This is the tilting block of a robot's wrist, which swings in a fork 70 mm wide and holds the last motor and gear. From its centre, y runs along the axle and z away from the tool. At y = -33 a 50 x 65 x 7 bearing sits flush, round a gear cup with a 28 mm boss at y = -31.3 and six M3 screws on 21 mm. At y = 34.5 stands the bearing of a 35 mm axle; the axle, whose 17 mm bore passes the servo's plugs, reaches in to y = 31.8 and is held by four M3 on 28.5 mm. The 40 mm square servo's face is at z = -32, pilot 30, with two M3 on 45 mm; its 50 mm gear ring seats at z = -38.5, six M3 on 44 mm. Below, a 55 mm bearing ring must be pressed at z = -66.2, and a housing takes four M4 at (±32, ±25), z = -53. A 4 x 9 x 4 bearing of the tilt gear's input shaft sits in the middle of the cup, from y = -29.5 outward. The top takes a cover's four M3 at (±29, ±14) and an earth screw M4 at (31, 24). The front (-x) takes a cable clip's two M3 at y = 3 and 23, z = -26, and a 3 mm gauge hole at y = 18.5, z = 0; the back takes two M6 grease ports to the last gear, at y = 9.5, z = -35.5 and y = -9.5, z = -48.5. Tilt torque peaks at 37 N m. 200 a year.

Everything here depends on two crossing axes, so I mill the body from one block of 6061, where a casting would need nearly every face cut anyway. The far end of the axle is set true to the near bearing's seat before it is bored.

The block is 76 x 66 mm and runs from z = -53 to 36. It leaves 2 mm to the fork on the near side; on the far side a 1.5 mm land meets the axle's bearing.

A pocket 50 x 45.5 mm takes the servo from above. A channel 14 mm wide beside it leads from the axle's bore to the top, for the motor's plugs. From below, stepped bores of 50, 38 and 30 mm take gear ring, wave generator and motor pilot on one axis.

Under the block a 54.96 mm spigot reaches to z = -66.2 and presses the bearing's ring. The near bearing's seat is 64.98 mm, a press fit. Behind the relief round the cup's boss only 3 mm is left to the pocket.

CAD program (CadQuery, mm):

```python
"""Wrist body."""

import math
import cadquery as cq

FIT = 0.04  # play of a pilot, taken off the shaft
FOIL = 0.2
LEAD = 0.5  # lead-in chamfer
PITCH = {3: 0.5, 4: 0.7}
POINT = 140  # drill point
ZERO_HOLE, ZERO_SPAN = (3, 4), 20  # a reamed hole on each side of every joint; a gauge's two pins enter them when the joint is at its zero
GREASE_PORT, GREASE_WAY = (6, 8), 3.3  # thread and depth for a nipple or plug, and the way behind it
# bolts: size, circle, count, start
GEAR_17_BOSS, GEAR_17_BORE, GEAR_17_CUP_BOLTS = 28, 14, (3, 21, 6, 0)  # short cup
GEAR_14_OUTER, GEAR_14_WIDTH, GEAR_14_BOLTS, GEAR_14_DROP = 50, 6, (3, 44, 6, 0), 18.5
SERVO_50_PILOT, SERVO_50_BOLTS = 30, (3, 45, 2, 135)
J6_ROLLER_OUTER, J6_ROLLER_WIDTH = 55, 10
BALL_684_OUTER = 9
J5_BALL_OUTER, J5_BALL_WIDTH = 65, 7
TRUNNION_BALL_BORE, TRUNNION_BALL_WIDTH = 35, 7
EARTH_THREAD = 8.5
FAR_HALF = 50
J5_CUP = 31.5
TRUNNION_SHOULDER, TRUNNION_LAND = (43, 1.5), 39  # bore and width of the fork's shoulder between the two far bearings; what bears on their inner rings
TRUNNION_AT = FAR_HALF - 2 * TRUNNION_BALL_WIDTH - TRUNNION_SHOULDER[1]
TRUNNION_BORE = 17
TRUNNION_PILOT = 3
TRUNNION_BOLTS = (3, 28.5, 4, 45)
J5_ZERO = 38.5
WRIST_LONG, WRIST_HALF, WRIST_CORNER, WRIST_LOW, WRIST_TOP = 76, 33, 7, -53, 36
WRIST_ROOM, WRIST_ROOM_AT, WRIST_ROOM_CORNER = (50, 45.5), 0.75, 8.5
J6_MOTOR, J6_SEAT, J6_DISC_WIDTH = -32, -44.5, 3  # the clamp disc lies between two friction shims
J6_BEARING = J6_SEAT - GEAR_14_DROP - FOIL - J6_DISC_WIDTH - J6_ROLLER_WIDTH
J6_PORTS = [(9.5, -35.5), (-9.5, -48.5)]
J6_WAVE_ROOM, J5_RELIEF, J5_BORE = (38, 1.5), 61, J5_BALL_OUTER - 0.02  # the bore is N7
PLUG_WAY, WRIST_EARTH = (14, 30, -9), (31, 24)  # channel from the trunnion's bore up beside the servo, which its plugs pass: width, back and floor; M4 in the body's top
HUMP_SCREWS = [(x, y) for x in (-29, 29) for y in (-14, 14)]
J6_SCREWS = [(x, y) for x in (-32, 32) for y in (-25, 25)]  # M4
COUPLING_AT = (-WRIST_LONG / 2, 13, -26)
COUPLING_SCREWS = [(-10, 0), (10, 0)]
# x direction and normal of the faces
NEAR = (1, 0, 0), (0, -1, 0)
FAR = (-1, 0, 0), (0, 1, 0)
DOWN = (1, 0, 0), (0, 0, -1)
UP = (1, 0, 0), (0, 0, 1)
BACK, FRONT = ((0, 1, 0), (1, 0, 0)), ((0, -1, 0), (-1, 0, 0))  # upright faces that look to +x and -x


def face_at(origin, directions):
    return cq.Workplane(cq.Plane(origin, *directions))


def turned(*corners):
    """A solid turned about Z, its half section through corners (diameter, z)."""
    outline = [(diameter / 2, z) for diameter, z in corners]
    return cq.Workplane("XZ").polyline(outline).close().revolve(360, (0, 0, 0), (0, 1, 0))


def placed(places, tool):
    shape = tool.val()
    return places.eachpoint(lambda loc: shape.moved(loc), True)


def point_of(diameter):
    return diameter / 2 / math.tan(math.radians(POINT / 2))


def blind_shape(diameter, depth, drill, further):
    return turned(
        (0, 0),
        (diameter, 0),
        (diameter, -depth),
        (drill, -depth),
        (drill, -depth - further),
        (0, -depth - further - point_of(drill)),
    )


def tapped(places, size, depth):
    """Blind threads, drilled two pitches deeper."""
    return placed(places, blind_shape(size, depth, round(size - PITCH[size], 1), 2 * PITCH[size]))


def reamed(places, diameter, depth, further=1):
    """Blind dowel holes."""
    return placed(places, blind_shape(diameter, depth, diameter - 0.2, further))


def drilled(places, diameter, depth):
    return places.circle(diameter / 2).extrude(-depth)


def bolt_holes(place, bolts, depth):
    size, circle, count, start = bolts
    return drilled(place.polarArray(circle / 2, start, 360, count), size, depth)


def bored(place, *steps):
    """A stepped bore, through (diameter, depth), with a lead-in at each step."""
    corners, top = [(0, 0)], 0
    for diameter, depth in steps:
        corners += [(diameter + 2 * LEAD, -top), (diameter, -top - LEAD), (diameter, -depth)]
        top = depth
    return placed(place, turned(*corners, (0, -top)))


spigot, spline, seat = J6_BEARING + J6_ROLLER_WIDTH, J6_SEAT + GEAR_14_WIDTH, WRIST_HALF - J5_BALL_WIDTH

body = (
    cq.Workplane("XY", origin=(0, 0, WRIST_LOW))
    .rect(WRIST_LONG, 2 * WRIST_HALF)
    .extrude(WRIST_TOP - WRIST_LOW)
    .edges("|Z")
    .fillet(WRIST_CORNER)
)

# presses the J6 bearing's outer ring
body = body.union(
    cq.Workplane("XY", origin=(0, 0, spigot))
    .circle((J6_ROLLER_OUTER - FIT) / 2)
    .extrude(WRIST_LOW - spigot)
    .faces("<Z")
    .edges()
    .chamfer(LEAD)
)
body = body.union(
    face_at((0, WRIST_HALF, 0), FAR).circle(TRUNNION_LAND / 2).extrude(TRUNNION_AT - WRIST_HALF)
)

wrist_pocket = (
    cq.Workplane("XY", origin=(0, WRIST_ROOM_AT, J6_MOTOR))
    .rect(*WRIST_ROOM)
    .extrude(WRIST_TOP - J6_MOTOR)
    .edges("|Z")
    .fillet(WRIST_ROOM_CORNER)
)
wide, back, floor = PLUG_WAY
plug_way = (
    cq.Workplane("XY", origin=(0, back / 2, floor))
    .rect(wide, back)
    .extrude(WRIST_TOP - J6_MOTOR)
    .edges("|Z and >Y")
    .fillet(5.2)
)
body = body.cut(wrist_pocket).cut(plug_way)

body = body.cut(
    bored(
        face_at((0, 0, spigot), DOWN),
        (GEAR_14_OUTER, spline - spigot),
        (J6_WAVE_ROOM[0], spline + J6_WAVE_ROOM[1] - spigot),
        (SERVO_50_PILOT, J6_MOTOR - spigot),
    )
)
for bolts in (GEAR_14_BOLTS, SERVO_50_BOLTS):
    body = body.cut(bolt_holes(face_at((0, 0, J6_MOTOR), UP), bolts, J6_MOTOR - spline))
body = body.cut(tapped(face_at((0, 0, WRIST_LOW), DOWN).pushPoints(J6_SCREWS), 4, 12))
body = body.cut(tapped(face_at((0, 0, WRIST_TOP), UP).pushPoints(HUMP_SCREWS), 3, 8))

# seat of the near bearing, round the boss of the J5 cup
recess = turned(
    (0, J5_CUP + 3),
    (0, J5_CUP - 4),
    (8, J5_CUP - 4),
    (8, J5_CUP - 2),
    (BALL_684_OUTER, J5_CUP - 2),
    (BALL_684_OUTER, J5_CUP + 1.5),
    (GEAR_17_BORE - FIT, J5_CUP + 1.5),
    (GEAR_17_BORE - FIT, J5_CUP - FOIL),
    (GEAR_17_BOSS, J5_CUP - FOIL),
    (GEAR_17_BOSS, seat - 1),
    (J5_RELIEF, seat - 1),
    (J5_RELIEF, seat),
    (J5_BORE, seat),
    (J5_BORE, J5_CUP + 3),
)
body = body.cut(placed(face_at((0, 0, 0), NEAR), recess))
body = body.cut(bolt_holes(face_at((0, -(J5_CUP - FOIL), 0), NEAR), GEAR_17_CUP_BOLTS, 10))

trunnion = (0, TRUNNION_AT, 0)
body = body.cut(
    bored(face_at(trunnion, FAR), (TRUNNION_BALL_BORE, TRUNNION_PILOT), (TRUNNION_BORE, WRIST_HALF / 2))
)
body = body.cut(bolt_holes(face_at(trunnion, FAR), TRUNNION_BOLTS, WRIST_HALF / 2))

body = body.cut(tapped(face_at((*WRIST_EARTH, WRIST_TOP), UP), 4, EARTH_THREAD))

# a thread for a nipple or plug, and the way from it
j6_ports = face_at((WRIST_LONG / 2, 0, 0), BACK).pushPoints(J6_PORTS)
body = body.cut(placed(j6_ports, blind_shape(*GREASE_PORT, GREASE_PORT[0] - 1, 2)))
body = body.cut(drilled(j6_ports, GREASE_WAY, WRIST_LONG / 2 - 10))

wrist_zero = face_at((-WRIST_LONG / 2, J5_ZERO - ZERO_SPAN, 0), FRONT)
body = body.cut(reamed(wrist_zero, *ZERO_HOLE, 0.5))
body = body.cut(tapped(face_at(COUPLING_AT, FRONT).pushPoints(COUPLING_SCREWS), 3, 7))

result = body
```
